We need a guard over a chair's seat lift, to keep hands out from above and from the sides. The lift has an upper and a lower bar on each side, and the guard rides on the upper pair. Measure from the upper bars' lower pivot: x along the bars, y from the chair's middle, z square to the bars.

- Upper bars: y 195 to 225, top at z 25. M5 threads at x 50 and 380, y 210, with rims 1 mm proud.
- Lower bars: down to z −177.
- Pivot plates: inner faces at y 239.
- Pivot bosses, 25 mm across, reach y 238. The upper bars' are at x 0 and 445; the lower bars' sweep x −54 to 39 and 391 to 484, at z −142 to −152.
- Seat drives dip through the top beyond x 190, within y 175.

It is wiped with disinfectant. 300 a year.

One folded sheet does the job: a channel of 1.5 mm DC01, laser-cut flat, bent on the press brake with a single radius and powder-coated. At 300 a year that needs no tool.

It is 468 mm wide outside, 5 mm clear of each pivot plate. The top lies on the thread rims and is held by four M5 screws. The sides reach z −180, just past the lower bars.

The bosses stick out further than the sides, so the ends are cut back round them. The sides have their full depth only from x 58 to 374, which leaves at least 4.5 mm to the lower bosses at the ends of their sweep. Higher up they run from x 16 to 428, 3.5 and 4.5 mm from the upper ones.

From x 170 onwards the top is open over a width of 370 mm, 10 mm wider on each side than the drives. The sides have no openings. Even a slit as narrow as the sheet is thick would keep dirt and disinfectant where no cloth reaches, and the steel would rust.

CAD program (OpenSCAD, mm):

```openscad
// Lift shroud. x has the opposite sign to the brief's: the upper bars run from 0 to -445.

$fn = 96;
eps = 0.01;

HEAVY = [50, 30, 2.5, 4];
RAIL = [HEAVY[1], HEAVY[0], HEAVY[2], HEAVY[3]];  // the same tube on edge
LIFT_L = 445;
BAR_Y = 210;
SHROUD_T = 1.5;
SHROUD_R = 2;
SHROUD_HALF = 234;
SHROUD_LOW = -180;
SHROUD_ENDS = [-428, 22];
SHROUD_CUT = [-170, 185];  // the cut-out clears the seat's actuators
SHROUD_SCREWS = [-50, -380];
SHROUD_THREAD = 5;
RIVET_NUT = [7, 12, 10, 1];  // rivet nut: body, length, flange, its height

SHROUD_TOP = RAIL[1] / 2 + RIVET_NUT[3] + SHROUD_T;
SHROUD_CORNER = 6;
SHROUD_SIDE = [
    [SHROUD_ENDS[1], SHROUD_TOP], [SHROUD_ENDS[0], SHROUD_TOP], [SHROUD_ENDS[0], -122],
    [-386, -122], [-374, -134], [-374, SHROUD_LOW],
    [-58, SHROUD_LOW], [-58, -136], [-44, -122], [-16, -122], [-16, 15], [SHROUD_ENDS[1], 15]
];

// Points of an arc of radius r that rounds the corner p between its neighbours a and b.
function arc(a, p, b, r) =
    let (
        u = (a - p) / norm(a - p),
        v = (b - p) / norm(b - p),
        m = (u + v) / norm(u + v),
        w = (v - u) / norm(v - u),
        half = acos(u * m),
        sweep = 90 - half,
        centre = p + m * r / sin(half),
        n = max(1, round($fn * sweep / 180))
    )
    [for (i = [0:n]) let (t = sweep * (2 * i / n - 1)) centre + r * (w * sin(t) - m * cos(t))];

// A long block with its upper edges rounded, inset from the outside of the shroud.
module block(inset) {
    r = SHROUD_R + SHROUD_T - inset;
    half = SHROUD_HALF - inset;
    rotate([90, 0, 90])
        linear_extrude(2 * (LIFT_L + inset), center = true)
            hull() {
                for (y = [-1, 1])
                    translate([y * (half - r), SHROUD_TOP - inset - r])
                        circle(r);
                translate([-half, SHROUD_LOW - 10 - inset])
                    square([2 * half, 1]);
            }
}

module side() {
    pts = [for (p = SHROUD_SIDE) [p[0], p[1] + (p[1] == SHROUD_TOP ? 1 : 0)]];
    n = len(pts);
    rotate([90, 0, 0])
        linear_extrude(2 * (SHROUD_HALF + 1), center = true)
            polygon([
                for (i = [0:n - 1])
                    each pts[i][1] < 0
                        ? arc(pts[(i + n - 1) % n], pts[i], pts[(i + 1) % n], SHROUD_CORNER)
                        : [pts[i]]
            ]);
}

module cutout() {
    translate([SHROUD_CUT[0] - LIFT_L, 0, SHROUD_TOP - SHROUD_T - eps])
        linear_extrude(SHROUD_T + 2 * eps)
            offset(r = 20)
                square([2 * LIFT_L - 40, 2 * SHROUD_CUT[1] - 40], center = true);
}

module screws() {
    for (x = SHROUD_SCREWS, y = [-BAR_Y, BAR_Y])
        translate([x, y, SHROUD_TOP - SHROUD_T - eps])
            cylinder(d = SHROUD_THREAD + 0.5, h = SHROUD_T + 2 * eps);
}

difference() {
    intersection() {
        difference() {
            block(0);
            block(SHROUD_T);
        }
        side();
    }
    cutout();
    screws();
}
```
